We need the rim that joins a rubber tyre to the motor hub of a robot mower's drive wheel. Datum is the hub's mounting face, which looks toward the machine; M4 screws enter it from that side on a 130 mm circle, six in all. A 34.4 mm boss stands out of the face toward the machine, and the axle housing begins 15 mm away. On the other side the hub is 140 mm across at its flange and reaches 54 mm outward. The tyre starts at the datum and is 55 mm wide. Its bore is 201.6 mm when free, narrowing to 200.6 at 50 mm out, with four slots at 90 degrees, the first 15 degrees from a screw, 3.4 mm wide and 44.5 long, reaching out to 211 mm across. Its outer edge turns inward over the rim's end at 50 mm. The wheel sees 10 N m and jolts of 320 N, outdoors. Yearly need is 100,000.

The jolts arrive about 28 mm outside the mounting face, so the rim is a drum held at one end and needs stiffness more than strength. Glass-filled nylon gives that, doesn't rust, and at 100,000 a year is moulded complete in a two-part tool.

A 3 mm plate bolts to the hub, with a 37 mm hole that clears the boss. The drum is 206 mm across at the plate and 205 at its open end, which gives draft and still stretches the tyre by 2.2 mm on the radius all along. Its wall goes from 3.3 to 2.3 mm. Twelve radial ribs, 2.4 mm thick, tie drum and plate together; they begin at 73 mm radius, just outside the hub's flange.

The plate runs out to 216 mm as a flange, so the tyre can't creep toward the machine. Four keys fill the tyre's slots. At 10 N m each takes 10 / (4 × 0.104) = 24 N, so the tyre can't slip when it is wet.

The part in CadQuery (millimetres):

```python
"""Rim."""

import cadquery as cq

CLEAR = {2.2: 2.6, 2.9: 3.3, 3.5: 4, 4.2: 4.8, 3: 3.4, 4: 4.5, 5: 5.5, 6: 6.6}
RIM_R = 103
HUB_BOLT_R = 65


def ribs(r0, r1, z0, z1, thick, count, start=0, draft=0.6):
    """A ring of drafted radial ribs from r0 to r1, rooted at z0."""
    return (
        cq.Workplane("XY", origin=(0, 0, z0))
        .polarArray((r0 + r1) / 2, start, 360, count)
        .rect(r1 - r0, thick)
        .extrude(z1 - z0, taper=draft)
    )


def make_rim():
    rim = (
        cq.Workplane("XZ")
        .polyline([(18.5, -3), (108, -3), (108, 0), (RIM_R, 0), (RIM_R - 0.5, 50), (RIM_R - 2.8, 50), (RIM_R - 3.3, 0), (18.5, 0)])
        .close()
        .revolve(360, (0, 0, 0), (0, 1, 0))
    )
    rim = rim.union(ribs(73, RIM_R - 2, -1, 40, 2.4, 12))
    rim = rim.union(ribs(RIM_R - 2, RIM_R + 2.5, -1, 44, 3.4, 4, start=15))      # keys for the tyre
    bolts = (
        cq.Workplane("XY", origin=(0, 0, -4))
        .polarArray(HUB_BOLT_R, 0, 360, 6)
        .circle(CLEAR[4] / 2)
        .extrude(5)
    )
    return rim.cut(bolts)


result = make_rim()
```
